Inside the transformer, phase U's current has to travel sideways from its coil to its bushing, past the neutral's connection. The bar for this carries 909 A, and 16.5 kA for 2 s in a short circuit, in oil up to 100 °C.

Positions are to the right of bushing U's axis, and forward of the front face of its flexible link.

- Link U: 60 wide at 0, with two M10 bolts at ±16, on the bar's centre line.
- Insulating support: face at 0 forward, one M8 bolt at 48. The face ends 30 mm below the bolts and steps back there, so nothing lies under the bar.
- Neutral link: 60 wide, centred at 157, front face also at 0 forward. It crosses the bar's full height.
- Star bar, also neutral: runs along behind the whole bar, front face 8 behind, top edge 37 mm below the bolts.
- Riser from coil U: aluminium, 70 wide, centred at 301.5, front face 18 forward.
- Riser of phase V: ends 43.5 to the left.

Keep at least 10 mm of oil to other phases and the neutral. The tank wall is 93 forward. We build 500 a year.

A straight bar would lie against the neutral link. So this one steps forward by 18 mm between 65 and 116 mm from the bushing's axis, before the link's edge at 127. That leaves 18 mm of oil to the neutral link and brings the bar's rear face onto the front of its own riser. The star bar is nearer: it lies 7 mm below and 8 mm behind the part that is not stepped, which leaves √(7² + 8²) = 10.6 mm of oil.

It is aluminium like the riser, so the two can be welded, and is cut from 60 x 10 flat bar, cranked and drilled. The smallest section that carries the whole current is at the support's 9 mm hole: (60 - 9) x 10 = 510 mm², or 1.8 A/mm². Standing on edge, it is clamped to the support's face by the M8 bolt; nothing carries it from below.

On the right it runs 10 mm past the riser, as a land for the weld. On the left it ends flush with the link, 30 from the axis, 13.5 mm short of phase V's riser. The bends have an inside radius of 20. Forces in a short circuit are to be tested.

The part in CadQuery (millimetres):

```python
"""Phase bar U.

x runs to the right from the middle of the transformer, so bushing U's axis is at x = 78.5.
y = 0 is the front face of link U, and forward is -y; z = 0 is the bar's centre line.
"""

import math
import cadquery as cq

CLEAR = {3: 3.4, 5: 5.5, 6: 6.6, 8: 9, 10: 11, 12: 13.5, 16: 17.5, 30: 31}
LV_PITCH = 157
LV_XS = [LV_PITCH * (k - 1.5) for k in range(4)]  # w, v, u, neutral
LIMB_PITCH = 380
OVAL_X = 35
RISER_W = 2 * OVAL_X
RISER_T = 8
BAR_W = 60
BAR_T = 10
LINK_W = 60
LINK_BOLT_PITCH = 32
BAR_R = 20
WELD_LAND = 10  # a bar runs on past a welded lap by this
SUPPORT_OFF = 48
SUPPORT_X = LV_XS[2] + SUPPORT_OFF  # beside the phase's link
BAR_END, CRANK_FROM, CRANK_TO, CRANK_STEP = LIMB_PITCH + RISER_W / 2 + WELD_LAND, 150, 190, -BAR_T - RISER_T  # bar U steps forward to pass the neutral link
LAP_XS = (-LINK_BOLT_PITCH / 2, LINK_BOLT_PITCH / 2)

# the front corners of the crank sit back along x, to keep the bar's thickness on the slope
crank_angle = math.atan2(-CRANK_STEP, CRANK_TO - CRANK_FROM)
shift = BAR_T * math.tan(crank_angle / 2)

# a bar on edge, in front of its path
bar = (
    cq.Workplane("XY")
    .polyline([
        (BAR_END, CRANK_STEP),
        (CRANK_TO, CRANK_STEP),
        (CRANK_FROM, 0),
        (LV_XS[2] - LINK_W / 2, 0),
        (LV_XS[2] - LINK_W / 2, -BAR_T),
        (CRANK_FROM - shift, -BAR_T),
        (CRANK_TO - shift, CRANK_STEP - BAR_T),
        (BAR_END, CRANK_STEP - BAR_T),
    ])
    .close()
    .extrude(BAR_W / 2, both=True)
)

# bends, inside and outside
for x, y, radius in (
    (CRANK_TO, CRANK_STEP, BAR_R),
    (CRANK_TO - shift, CRANK_STEP - BAR_T, BAR_R + BAR_T),
    (CRANK_FROM, 0, BAR_R + BAR_T),
    (CRANK_FROM - shift, -BAR_T, BAR_R),
):
    bar = bar.edges("|Z").edges(cq.selectors.NearestToPointSelector((x, y, 0))).fillet(radius)

# link bolts and support screw
link_holes = (
    cq.Workplane("XZ")
    .pushPoints([(LV_XS[2] + bolt, 0) for bolt in LAP_XS])
    .circle(CLEAR[10] / 2)
    .extrude(BAR_T)
)
support_hole = cq.Workplane("XZ").center(SUPPORT_X, 0).circle(CLEAR[8] / 2).extrude(BAR_T)

result = bar.cut(link_holes).cut(support_hole)
```
